- A dark accent panel fills a window in the left side of a white toy robot's torso.
- Datum: torso centre line; x to the left, y to the rear, z above the floor; mm.
- Window corners (y, z): (-13, 183.6), (0, 183), (8, 183.4), (8, 211.8), (0, 212.2), (-15.5, 211.6). Corner radii: 6 and 4.5 in front, 3.5 behind.
- The torso is a front and a back shell of ABS, each 1.6 thick, that meet at y = 0. The panel goes in with the front shell, from inside, before the back closes.
- Outer surface to match: half width 26.1 at z 183, 27.2 at 190, 28.6 at 211. Level sections follow |x/a|^n + |y/b|^n = 1, with b = 29 and n = 3.5 ahead of the seam, b = 18.5 and n = 4 behind. Here a is the half width less 0.026 |y|, as both shells lean in from the seam by a draft of 1.5 degrees.
- Inside, a circuit board reaches out to x = 18.5, and the back shell's battery bay to x = 22.8 from y = 1.6 rearward.
- Load: a child's fingers pushing or picking at its edge.
- Quantity: 100,000 a year.

A panel of its own gives a clean colour edge without masking and spraying. It is injection moulded in black ABS, which can be cemented to a shell of the same plastic.

The face lies flush with the torso and has 0.1 mm of gap to the window all round. From 3 mm behind the seam forward, a rim reaches 1.3 mm past the window, behind the shell's wall. It stops the panel from being pulled outward and gives the cement a hidden face. Further back there is no rim, so the back shell can close over the panel.

The panel is 2.75 mm thick and the rim 1.05 mm. With the 1.6 mm wall and 0.1 mm of gap, both end at the same inner surface, which stays clear of the circuit board, and of the battery bay by 0.9 mm.

A groove 0.4 mm wide and 0.2 mm deep runs up the panel at y = 0, so the line of the torso's seam carries on across it.

CAD program (CadQuery, mm):

```python
"""Left flank."""

from math import cos, hypot, pi, radians, sin, tan
import cadquery as cq

WALL = 1.6
LEAN = 1.5
SNUG = 0.1
FAR = 40  # longer than any half shell is deep
WAIST_Z = 169.2
TORSO = ((WAIST_Z, 15.5, -19.5, 14.4, 3.6, 3.6), (174, 20.8, -24, 16, 3.6, 4), (181, 25.6, -28.1, 17.6, 3.6, 4), (190, 27.2, -29.1, 18.4, 3.5, 4),
         (211, 28.6, -29.3, 18.6, 3.4, 4), (223, 31.4, -29, 18.6, 3.1, 4), (235, 31.8, -27.3, 18, 2.9, 3.6), (242, 31.6, -23.2, 16.6, 2.8, 3.3),
         (246.5, 30.4, -17, 14, 2.8, 3), (248.6, 24, -12, 10.5, 2.6, 2.7), (249.6, 14, -8, 7.5, 2.3, 2.3), (250, 4, -4, 4, 2, 2))
FLANK = ((-13, 183.6, 6), (0, 183, 0), (8, 183.4, 3.5), (8, 211.8, 3.5), (0, 212.2, 0), (-15.5, 211.6, 4.5))  # corners: y, z, radius
FLANK_SEAM = 0.4


def inset(points, by):
    """An outline with each side moved inward."""
    moved = []
    for before, here, after in zip([points[-1], *points], points, [*points[1:], points[0]]):
        a = (cq.Vector(*here) - cq.Vector(*before)).normalized()
        b = (cq.Vector(*after) - cq.Vector(*here)).normalized()
        step = by / (1 + a.dot(b))
        moved.append((here[0] - (a.y + b.y) * step, here[1] + (a.x + b.x) * step))
    return moved


def slopes(rows, k):
    """Of each size, at both ends of the stretch that leads up to row k."""
    rate = lambda j, i: (rows[j][i] - rows[j - 1][i]) / (rows[j][0] - rows[j - 1][0])
    mean = lambda here, near: 2 * here * near / (here + near) if here * near > 0 else 0
    return [[mean(rate(k, i), rate(j, i)) for j in (max(k - 1, 1), min(k + 1, len(rows) - 1))] for i in range(1, 6)]


def row_at(rows, z):
    """The row at any height, on curves that pass through the given rows and never overshoot them."""
    k = min(sum(row[0] <= z for row in rows), len(rows) - 1)
    step = rows[k][0] - rows[k - 1][0]
    t, sizes = (z - rows[k - 1][0]) / step, []
    for i, (p, q) in enumerate(slopes(rows, k), 1):
        sizes.append((1 + 2 * t) * (1 - t) ** 2 * rows[k - 1][i] + t * (1 - t) ** 2 * step * p + t * t * (3 - 2 * t) * rows[k][i] + t * t * (t - 1) * step * q)
    return sizes


def row_under(rows, z, wall):
    """The row one wall under the skin: where a ball of that radius rolls along its inside."""
    if not wall:
        return (z, *row_at(rows, z))
    ball = [(row_at(rows, z + wall * sin(a)), wall * cos(a)) for a in (radians(k) for k in range(-90, 91, 6))]
    return (z, min(r[0] - w for r, w in ball), max(r[1] + w for r, w in ball), min(r[2] - w for r, w in ball), *row_at(rows, z)[3:])


def arch(side, row, lean):
    """One half of a skin's section, from seam to seam; it leans in from there by its draft."""
    z, half, front, back, full_front, full_back = row
    height, n = (-front, full_front) if side == 1 else (back, full_back)
    slope, points = min(lean, 0.25 * half / height), []
    for k in range(17):
        c, s = cos(k * pi / 16), abs(sin(k * pi / 16))
        r = (abs(c) ** n + s ** n) ** (-1 / n)
        points.append(cq.Vector((half - slope * height * r * s) * r * c, -side * height * r * s, z))
    ways = [cq.Vector(-slope, -side * way, 0) * (height * pi / 16) for way in (1, -1)]
    return cq.Edge.makeSpline(points, tangents=ways, parameters=list(range(17)), scale=False)


def section(row, lean):
    return cq.Wire.assembleEdges([arch(side, row, lean) for side in (1, -1)])


def flank_skin(wall):
    """The lofted body of the chest around the flank. With a wall: the room under it."""
    low, high = 179, 216
    fine = [row_under(TORSO, low + (high - low) * k / 400, wall) for k in range(401)]
    run = [0]
    for a, b in zip(fine, fine[1:]):
        run.append(run[-1] + hypot(b[0] - a[0], max(abs(b[i] - a[i]) for i in (1, 2, 3))))
    count, sections = min(max(round(run[-1] / 2), 6), 40), []
    for k in range(count + 1):
        at = run[-1] * k / count
        j = min(sum(length <= at for length in run), 400)
        a, b, t = fine[j - 1], fine[j], (at - run[j - 1]) / (run[j] - run[j - 1])
        steep = min(hypot(1, (b[1] - a[1]) / (b[0] - a[0])), 2)
        sections.append(section([p + (q - p) * t for p, q in zip(a, b)], tan(radians(LEAN)) * steep))
    return cq.Solid.makeLoft(sections)


def flank_prism(by):
    """The flank's outline, inset and carried outward through the skin."""
    points = inset([p[:2] for p in FLANK], by)
    prism = cq.Workplane("YZ", origin=(15, 0, 0)).polyline(points).close().extrude(FAR - 15)
    for (y, z), (_, _, radius) in zip(points, FLANK):
        if radius:
            corner = cq.selectors.NearestToPointSelector(((15 + FAR) / 2, y, z))
            prism = prism.edges(corner).fillet(radius - by)
    return prism


def make_left_flank():
    """A panel flush with the skin, with a rim behind the wall of the chest."""
    front = cq.Workplane("XY").box(200, 200, 600, centered=(True, False, True)).translate((0, 3 - 200, 0))
    rim = flank_prism(-1.3).intersect(front)
    seam = (
        cq.Workplane("XY")
        .box(FAR - 15, FLANK_SEAM, 214 - 181, centered=(False, True, False))
        .translate((15, 0, 181))
        .cut(flank_skin(FLANK_SEAM / 2))
    )
    return (
        flank_prism(SNUG)
        .intersect(flank_skin(0))
        .union(rim.intersect(flank_skin(WALL + SNUG)))
        .cut(flank_skin(WALL + 1.15))
        .cut(seam)
    )


result = make_left_flank()
```
